A toy quadcopter needs a glowing white frame round the row of coloured lamps in its nose. It sits between two body shells. With z from the ground and x from the centre, the lower shell leaves a notch with its floor at z 45.3, 31.8 mm wide there and 38.6 mm wide at its rim, z 50.5. The upper shell's edge is at z 52. The black lamp holder inside the frame is 28.9 mm wide at z 46.9 and 32.6 mm at z 52. One white lamp shines forward from behind each side, at x ±17.4, z 48.6. Seen from above, the nose runs across at y -78.4, turns at x ±13 with a 30 mm radius and slants back to x ±30.8, y -67.6; the gap between the shells ends at y -65.5. Under the notch, the inner face of the lower shell's front wall is at y -76.8, and two ribs stand behind it from y -75.2. The frame must not pull out forwards. Yearly need: 100,000.

Two lamps have to light a whole frame, so it is one piece of white PC, which scatters the light and stands knocks at the nose. Injection moulding gives the curved front directly.

Seen from ahead it is a shallow channel. A sill 1.3 mm high lies under the lamp holder, two slanted ends stand in front of the white lamps, and from their tops thin wings run outwards round the nose's corners between the shells. The slants match notch and holder, so they also centre the bar.

It is 2.9 mm deep and set 0.25 mm inside the nose's outline. The section is drawn straight from front to back with 0.6° of draft, so the mould opens that way without slides. A flange 20 mm wide hangs 1.3 mm below the sill, 1.2 mm of it behind the lower shell's front wall. It stops the bar from being pulled out, and the two shells trap it from below and above, with no screw or glue.

The part in CadQuery (millimetres):

```python
"""Light bar."""

import math
import cadquery as cq

RIB_DRAFT = math.tan(math.radians(0.6))
FRONT_TOP = 50
REAR_TOP = 27
BELLY = 17
REAR_SEAM_Z = REAR_TOP + 0.5
FRONT_SEAM_Z = FRONT_TOP + 0.5
SKY = 66
PLAN_LOW = [(13.3, -80, 30), (31.6, -69, 4), (33.6, -33, 100), (31.8, -8, 40), (28.8, 9, 40), (30, 30, 60), (29.8, 66, 12), (24, 75, 6)]
PLAN_HIGH = [(12.8, -76.9, 30), (30.1, -66.3, 4), (32.3, -33, 100), (30.5, -8, 40), (27.6, 9, 40), (27.8, 30, 60), (27, 51, 12), (15, 70.4, 6)]
BAR_END, BAR_LOW, BAR_SILL, BAR_TOP, BAR_DEPTH = -65.5, 45.3, 46.9, 52, 3.1  # the light bar
BAR_UNDER, BAR_OVER = (15.9, 19.3), (14.45, 16.3)  # half widths at the foot and the head of its slants


def shrunk(corners, by):
    """An anticlockwise outline of (x, y, radius) corners, moved inward."""
    out = []
    for before, (x, y, r), after in zip([corners[-1], *corners], corners, [*corners[1:], corners[0]]):
        a = cq.Vector(x - before[0], y - before[1], 0).normalized()
        b = cq.Vector(after[0] - x, after[1] - y, 0).normalized()
        reach = by / (1 + a.dot(b))
        out.append((x - (a.y + b.y) * reach, y + (a.x + b.x) * reach, r and max(r - math.copysign(1, a.cross(b).z) * by, 0.2)))
    return out


def contour(points, radii):
    """A closed wire through points in space, its corners rounded."""
    points, turns = [cq.Vector(p) for p in points], []
    for before, here, after, r in zip([points[-1], *points], points, [*points[1:], points[0]], radii):
        a, b = (before - here).normalized(), (after - here).normalized()
        half = a.getAngle(b) / 2
        run = r / math.tan(half)
        turns.append([here + a * run, here + (a + b).normalized() * (r / math.sin(half) - r), here + b * run] if r else [here])
    edges = []
    for turn, following in zip(turns, [*turns[1:], turns[0]]):
        edges += [cq.Edge.makeThreePointArc(*turn)] if len(turn) > 1 else []
        edges.append(cq.Edge.makeLine(turn[-1], following[0]))
    return cq.Wire.assembleEdges(edges)


def stack(*levels):
    """A solid through level outlines, each given as (corners, z, inset)."""
    wires = []
    for corners, z, by in levels:
        corners = shrunk(corners, by)
        wires.append(contour([(x, y, z) for x, y, _ in corners], [r for *_, r in corners]))
    return cq.Workplane(obj=cq.Solid.makeLoft(wires, True))


def prism(corners, z0, z1, by=0, slope=0):
    """An outline carried from z0 to z1, narrowing by slope on the way."""
    return stack((corners, z0, by), (corners, z1, by + slope * abs(z1 - z0)))


def whole(half):
    """A symmetric outline from its right half, listed from nose to tail."""
    return [*half, *[(-x, *rest) for x, *rest in reversed(half)]]


def plan_at(z):
    share = (z - REAR_SEAM_Z) / (SKY - REAR_SEAM_Z)
    return [(x + (u - x) * share, y + (v - y) * share, r) for (x, y, r), (u, v, _) in zip(PLAN_LOW, PLAN_HIGH)]


def flanks(by=0.0):
    return stack(*[(whole(plan_at(z)), z, by) for z in (BELLY + 2 - by, SKY)])


half = [(BAR_UNDER[0] - 0.05, BAR_LOW), (BAR_UNDER[1] - 0.05, FRONT_SEAM_Z + 0.02), (35, FRONT_SEAM_Z + 0.02), (35, BAR_TOP - 0.05), (BAR_OVER[1] + 0.05, BAR_TOP - 0.05), (BAR_OVER[0] + 0.05, BAR_SILL - 0.05)]

# a flange behind the lower shell's front wall
flange = prism(
    [(-10, -80, 0), (10, -80, 0), (10, -70, 0), (-10, -70, 0)], BAR_LOW - 1.2, BAR_LOW + 0.5
).intersect(flanks(BAR_DEPTH - 0.95))

result = (
    prism(whole([(*p, 0) for p in half]), 0, 20, slope=RIB_DRAFT)
    .rotate((0, 0, 0), (1, 0, 0), 90)
    .translate((0, BAR_END - 0.15, 0))
    .intersect(flanks(0.25))
    .union(flange)
    .cut(flanks(BAR_DEPTH + 0.05))
)
```
